- Keeps splashes out of an electrical cabinet on a sprayer, all round its door.
- Datum: the middle of the door, on the cabinet's sealing face.
- The door's rim is a sheet edge 1.52 mm thick, standing on a rectangle 326 mm wide and 414 mm high outside. When latched, it stops 2 mm from the sealing face.
- The sealing face is flat. Its narrowest strip, at the hinges, reaches from 154.5 to 168.5 mm beside the middle.
- A hand latch shuts the door, so closing must stay light.
- Humid air to 40 °C, liquid feed, frequent opening.
- One for each machine, 30 a year.

A thin rim pressing into soft foam seals with little force, which suits a hand latch. The foam is 3 mm thick and the shut door leaves 2 mm, so it is squeezed by a third. That takes up small errors in the door's bends.

The strip is 9 mm wide. The rim meets it near its middle, with about 3 mm of foam outside and 4 mm inside, so a door that hangs slightly off still lands on it. Outside, the frame measures 332.5 × 420.5 mm, which keeps it on the narrow face at the hinges.

It is cut from sheet as one closed frame. Strips would need four joints at the corners, where water gets in first. A flat cut also needs no mould, which 30 pieces a year would hardly repay.

The part in OpenSCAD (millimetres):

```openscad
// Door seal.

$fn = 96;

SHEET = 1.52;
DECK_Z = 500;
CAB_FRONT = 310;
CAB_BACK = 650;
CAB_TOP = 928;
DOOR_INSET = 7;
DOOR_SEAL = 3;
SEAL_WIDE = 9;
CORNER_R = 1;
CAB_HIGH = CAB_TOP - DECK_Z;
DOOR_HIGH = CAB_HIGH - 2 * DOOR_INSET;
DOOR_BACK = CAB_BACK - DOOR_INSET;
DOOR_WIDE = DOOR_BACK - CAB_FRONT - DOOR_INSET;

wide = DOOR_WIDE + SEAL_WIDE - SHEET - 1;
high = DOOR_HIGH + SEAL_WIDE - SHEET - 1;

module rounded_rectangle(w, h, r) {
    offset(r = r)
        square([w - 2 * r, h - 2 * r], center = true);
}

// sketch y, z
rotate([90, 0, 90])
    linear_extrude(DOOR_SEAL)
        difference() {
            rounded_rectangle(wide, high, CORNER_R);
            rounded_rectangle(wide - 2 * SEAL_WIDE, high - 2 * SEAL_WIDE, CORNER_R);
        }
```
